Eight spring contacts of an RJ45 socket need a holder that fixes their roots and parts their tips. The datum is on the panel's face, where the port's centre line crosses the panel's mid-height; y runs up and z rearward.

The holder sits in a pocket 11.9 mm wide, from y = -1.4 to 8.1 and z = 15.2 to 17.6, where a circuit board closes it. Forward of that it has a chamber about 10.2 mm wide, up to the plug's room at z = 11.

Contacts stand at 1.02 mm pitch and are pushed in from the front. Their tails are 0.48 x 0.50 mm, with barbs 0.58 mm across, alternately at y = 6.9 and 4.36. Shoulders 1.2 mm wide stop at z = 15.2. The tips slope down to the rear at 18° and must rest, lightly preloaded, with their undersides at y = -0.16, z = 12.2. A plug lifts them by up to about 1 mm. The tails are soldered just behind. V-0; 1.2 million a year.

Clear polycarbonate V0, injection moulded, because it stands the heat of soldering better than ABS.

A plate 1.8 mm thick holds the tails. Its holes are 0.48 mm square, 0.02 mm tight on the contact's thickness, so that the spring roots can't rock. A 30° funnel leads each tail in and still leaves a rim for the shoulder. Two feet hold the plate 0.6 mm off the board, clear of the solder. Eight small ribs, crushed by 0.05 mm, centre the insert in its pocket.

In front stands a comb. Its slots narrow from 0.66 to 0.56 mm around the 0.48 mm contacts. Their floor rises rearward at 20°, so the tips ride up to their preload as the contacts are pushed home. The teeth are stepped, to y = 0.6 in front and 2.6 behind, and keep lifted tips apart. A floor and a rear wall back these thin teeth, which helps them fill.

The part in CadQuery (millimetres):

```python
"""Contact insert. Its z = 0 is the plate's front face, at z = 15.2 from the brief's datum; x and y are the brief's."""

from math import cos, radians, sin, tan
import cadquery as cq

DRAFT = 0.5
BITE = 0.05
SHEET = 1.6
STANDOFF_L = 16
PINS = 8
PIN_PITCH = 1.02
CEILING = 3
BACK_Z = 11
BOARD_Z = SHEET + STANDOFF_L
JACK_WALL = 1.15
ROOF = 8.1
SILL = -1.4
SEAT_W, INSERT_L, INSERT_T, CRUSH_R, CRUSH_PITCH, SNUG = 11.9, 2.4, 1.8, 0.5, 5, 0.02
COMB_W, COMB_STEPS, COMB_END = 10, [(0.6, BACK_Z), (2.6, 12.1)], 13.2  # (y, z) of the teeth's corners
COMB_RAMP, COMB_MOUTH, COMB_SLOT = 20, 0.66, 0.56
FUNNEL_H, FUNNEL_ANGLE = 0.3, 30  # lead-ins for the contacts' tails
INSERT_Z, INSERT_W, INSERT_H = BOARD_Z - INSERT_L, SEAT_W - BITE, ROOF - SILL - BITE
CONTACT_W = 0.48
CONTACT_T = 0.5
LEG_Y = 6.9
ROW_GAP = 2.54
NOSE_Z = 2.2
KNEE_Y = 3.35
BEAM = 10.6
SLOPE = 18
LOW_Y = LEG_Y - ROW_GAP
TIP_Y, TIP_Z = KNEE_Y - BEAM * sin(radians(SLOPE)), NOSE_Z + BEAM * cos(radians(SLOPE))
REST_Y, REST_Z = TIP_Y - CONTACT_T / 2 * cos(radians(SLOPE)), TIP_Z - CONTACT_T / 2 * sin(radians(SLOPE))  # on the comb


def row(count, pitch):
    return [(i - (count - 1) / 2) * pitch for i in range(count)]


PIN_XS = row(PINS, -PIN_PITCH)  # pins 1 to 8; the odd ones have straight tails
PIN_AT = [(x, LOW_Y if i % 2 else LEG_Y) for i, x in enumerate(PIN_XS)]


def from_rear(places, width, height, rear, front):
    """Drafted blocks that narrow toward the front."""
    return (
        cq.Workplane("XY", origin=(0, 0, rear))
        .pushPoints(places)
        .rect(width, height)
        .extrude(front - rear, taper=DRAFT)
    )


def comb_slot(mouth, end):
    """The way for one contact between two teeth, which narrows from its mouth to its end, each (z, low, high)."""
    (z0, low0, high0), (z1, low1, high1) = mouth, end
    return (
        cq.Workplane("XY", origin=(0, 0, z0))
        .moveTo(0, low0)
        .rect(COMB_MOUTH, high0 - low0, centered=(True, False))
        .workplane(offset=z1 - z0)
        .moveTo(0, low1)
        .rect(COMB_SLOT, high1 - low1, centered=(True, False))
        .loft(ruled=True)
    )


def make_tail_funnels():
    flare = 2 * FUNNEL_H * tan(radians(FUNNEL_ANGLE))
    funnel = (
        cq.Workplane("XY")
        .rect(CONTACT_W + flare, CONTACT_T - SNUG + flare)
        .workplane(offset=FUNNEL_H)
        .rect(CONTACT_W, CONTACT_T - SNUG)
        .loft(ruled=True)
        .val()
    )
    return cq.Workplane("XY").pushPoints(PIN_AT).eachpoint(lambda loc: funnel.moved(loc))


slot = comb_slot(*[(z - INSERT_Z, REST_Y + (z - REST_Z) * tan(radians(COMB_RAMP)), CEILING) for z in (BACK_Z, COMB_END)])
middle = cq.Workplane("XY", origin=(0, (ROOF + SILL) / 2, 0))
insert = middle.rect(INSERT_W, INSERT_H).extrude(INSERT_L)
# crush ribs centre it in its seat, where the board then shuts it in
insert = insert.union(
    cq.Workplane("XY", origin=(0, (ROOF + SILL) / 2, 0))
    .rarray(SEAT_W + 2 * (BITE - CRUSH_R), CRUSH_PITCH, 2, 2)
    .circle(CRUSH_R)
    .extrude(INSERT_T)
)
insert = insert.union(
    cq.Workplane("XY", origin=(0, (ROOF + SILL) / 2, 0))
    .rarray(2 * CRUSH_PITCH, ROOF - SILL + 2 * (BITE - CRUSH_R), 2, 2)
    .circle(CRUSH_R)
    .extrude(INSERT_T)
)
# two feet stand on the board, clear of the solder
insert = insert.cut(
    cq.Workplane("XY", origin=(0, (ROOF + SILL) / 2, INSERT_T))
    .rect(INSERT_W - 2 * JACK_WALL, INSERT_H)
    .extrude(INSERT_L)
)
# holes for the barbed tails, a little tight so that the springs' roots can't rock
insert = insert.cut(
    cq.Workplane("XY").pushPoints(PIN_AT).rect(CONTACT_W, CONTACT_T - SNUG).extrude(INSERT_T)
)
insert = insert.cut(make_tail_funnels())
for y, z in COMB_STEPS:
    insert = insert.union(from_rear([(0, (y + SILL) / 2)], COMB_W, y - SILL - BITE, 0, z - INSERT_Z))
# the comb parts the contacts' tips, which ride up its floor to their preload
for x in PIN_XS:
    insert = insert.cut(slot.translate((x, 0, 0)))

result = insert
```
